- Carries two rocking voice tabs under the top of a control block, with the springs that snap them over. One per instrument, 1,000 a year, indoors.
- Origin: middle of the tabs' pin; x along it, y back, z up.
- Pin: 3 × 50 mm. Lugs on the block keep it in, at x ±25.3 and beyond.
- Tabs: 20 mm wide at x ±10.3, swinging 9° each way. For "on", an 18 mm wide lip on each must stop at y −29.1, z −4.6. The block stops "off".
- Springs: 6.5 mm outside, 0.6 mm wire, one per tab, pushing up to 3.5 N against y 45, z 0. They tilt about 15° each way.
- Block: flat bosses at z 0, x ±28.5, y −18 and 36, for 2.9 mm screws from below; ceiling at z 6.5.
- A circuit board hangs below, top face at z −23, on the same four screws. The tabs reach down to it.
- A 50 N push on a tab's front edge puts 36 N on its stop and 14 N on the pin.

Pin, stops, spring seats and board all have to keep their places relative to one another, so one ABS moulding holds them all.

It is an open ring, 41.4 mm wide inside, which leaves 0.4 mm beside the pair of tabs and lets them reach the board. The walls are 2.5 mm thick and 8 mm high, ending 2.5 mm under the ceiling. A 3.25 mm cross hole takes the pin.

At the front a ledge 2.9 mm thick, with its top at z −4.6, stops both tabs. The 36 N acts 3.9 mm from the wall: 140 / 25 mm³ = 6 MPa over the lip's 18 mm.

At the rear each spring bears on a ridge with a tapered peg, on which it can rock as the tab goes over centre.

Four hollow posts, 23 mm long, reach from the bosses to the board, so the same screws clamp block, frame and board. Their bores are 3.3 mm, widening downwards for draft. Side pins in the mould form the cross hole.

The part in CadQuery (millimetres):

```python
"""Tab frame."""

from math import radians, sin, tan
import cadquery as cq

SMALL_CLEAR = 3.3
TAB_PITCH = 20.6
TAB_SWING = 9
TAB_X = (-TAB_PITCH / 2, TAB_PITCH / 2)
TAB_LIP = -29.5
FRAME_SEAT = 45
PIN_D = 3
TAB_BORE = PIN_D + 0.25
TAB_RING, TAB_RING_T, TAB_RING_H = (41.4, -33, FRAME_SEAT + 1.4), 2.5, 4
LEDGE_Y, LEDGE_H = -26, 7.5  # the stop for 'on'
TAB_POSTS = [(x, y) for x in (-28.5, 28.5) for y in (-18, 36)]
VOICE_TOP = -23
SIN = sin(radians(TAB_SWING))
TOGGLE_D = 6.5


def span(x, y, z=0):
    """A rectangle between two x and two y."""
    middle = ((x[0] + x[1]) / 2, (y[0] + y[1]) / 2, z)
    return cq.Workplane("XY", origin=middle).rect(x[1] - x[0], y[1] - y[0])


def spring_seat(y, way):
    """A ridge with a peg, on which an end of a toggle spring rocks; it faces way along y."""
    high, slope = TOGGLE_D / 2, 1.6
    section = [(y + way * u, z) for u, z in ((0, 0), (-slope, high), (-3.4, high), (-3.4, -high), (-slope, -high))]
    peg = cq.Solid.makeCone(2.7, 1.2, 4, cq.Vector(0, y - way * slope, 0), cq.Vector(0, way, 0))
    return cq.Workplane("YZ").polyline(section).close().extrude(high, both=True).union(cq.Workplane(obj=peg))


wide, front, rear = TAB_RING
outer_x = (-wide / 2 - TAB_RING_T, wide / 2 + TAB_RING_T)
frame = span(outer_x, (front - TAB_RING_T, rear + TAB_RING_T)).extrude(TAB_RING_H, both=True, taper=1)
for x, y in TAB_POSTS:
    frame = frame.union(span((min(x, 0), max(x, 0)), (y - 1.25, y + 1.25)).extrude(-TAB_RING_H, taper=1))

# the opening is narrowest at mid height
flare = TAB_RING_H * tan(radians(1))
for way in (1, -1):
    frame = frame.cut(
        span((-wide / 2 - flare, wide / 2 + flare), (front - flare, rear + flare), way * TAB_RING_H)
        .extrude(-way * TAB_RING_H, taper=1)
    )

frame = frame.union(span(outer_x, (front - TAB_RING_T, LEDGE_Y)).extrude(-LEDGE_H, taper=1))
frame = frame.cut(span((-wide / 2, wide / 2), (front, LEDGE_Y + 1)).extrude(TAB_LIP * SIN, taper=1))

post = cq.Solid.makeCone(3.1, 3.4, -VOICE_TOP, cq.Vector(0, 0, VOICE_TOP))
bore = cq.Solid.makeCone(SMALL_CLEAR / 2 + 0.2, SMALL_CLEAR / 2, -VOICE_TOP, cq.Vector(0, 0, VOICE_TOP))
for x, y in TAB_POSTS:
    frame = frame.union(cq.Workplane(obj=post).translate((x, y, 0)))
for x, y in TAB_POSTS:
    frame = frame.cut(cq.Workplane(obj=bore).translate((x, y, 0)))

for x in TAB_X:
    frame = frame.union(spring_seat(FRAME_SEAT, -1).translate((x, 0, 0)))

frame = frame.cut(cq.Workplane("YZ").circle(TAB_BORE / 2).extrude(wide, both=True))

result = frame
```
